A search lamp rides on top of a water cannon's barrel and points where the jet goes. It needs a mount.
- Datum: the barrel's axis, with distances along it from the pitch axis.
- The barrel's housing has an upright rib 16 wide, its top 68 above the axis. Fillets of 10.5 at its root run up its sides to 57.6 above the axis. Two M5 threads go through its side, 62 up, at 104 and 160 along.
- The lamp has a flat underside that must sit 76 above the axis. Two M5 threads in it, 5 off centre on the side away from the free face of the rib, at 114 and 150 along.
- The lamp weighs about 1.9 kg, its centre 50 above the flat. Allow 5 g sideways.
- Spray, heat and vibration; the lamp should come off with its mount.

The rib offers an upright face and the lamp a level one, so the mount is an angle: 3 mm S235, 76 long, laser cut with one bend.

The upright leg lies on the side of the rib with two 5.5 holes on its threads. The level leg reaches back over the rib and carries the lamp on two more. Its underside is 73 above the axis, 5 over the rib. A button head of 2.75 fits in that space, so the lamp's screws go in from below before the lamp is mounted, and the rib's two screws then free everything.

The upright leg reaches down to 56 above the axis, past the top of the fillet at the rib's root. A square inner edge there would dig 0.12 into the fillet and keep the leg from lying flat, so that edge has a 2 mm chamfer, milled on the blank before it is bent. The chamfer starts 58 above the axis, 0.4 clear of the fillet. A leg cut off at 58 instead would have only 1.25 of steel under its holes.

Sideways, 5 g on 1.9 kg is 93 N, 64 above the rib's screws. That makes 6.0 N m, or about 61 MPa across the leg less its holes. Steel of 3 mm stands this through years of shaking. The cut edges are tumbled smooth before powder coating, since paint pulls thin on a sharp edge.

The part in CadQuery (millimetres):

```python
"""Lamp bracket. z runs along the barrel's axis from the pitch axis, y is up."""

import cadquery as cq

CLEAR = {3: 3.4, 4: 4.5, 5: 5.5, 6: 6.6, 8: 9, 10: 11, 12: 13}
LAMP_V = 126
LAMP_D = 104
LAMP_SCREWS_S = (114, 150)
RIB_W = 16
RIB_SCREWS = [(62, 104), (62, 160)]

LAMP_FLAT = LAMP_D / 2 - 2

top = LAMP_V - LAMP_FLAT
inner, outer = RIB_W / 2, RIB_W / 2 + 3

part = (
    cq.Workplane("XY", origin=(0, 0, 94))
    .polyline([(inner, 56), (outer, 56), (outer, top), (-14, top), (-14, top - 3), (inner, top - 3)])
    .close()
    .extrude(76)
)
# the bend
part = part.edges("|Z").edges(">X and >Y").fillet(6)
part = part.edges("|Z").edges(cq.selectors.NearestToPointSelector((inner, top - 3, 132))).fillet(3)
part = part.edges("|Z").edges("<Y").edges("<X").chamfer(2)  # clears the fillet at the rib's root

part = (
    part.copyWorkplane(cq.Workplane("YZ", origin=(outer, 0, 0)))
    .pushPoints(RIB_SCREWS)
    .hole(CLEAR[5], 3)
)
part = (
    part.copyWorkplane(cq.Workplane("ZX", origin=(0, top, 0)))
    .pushPoints([(s, -5) for s in LAMP_SCREWS_S])
    .hole(CLEAR[5], 3)
)

result = part
```
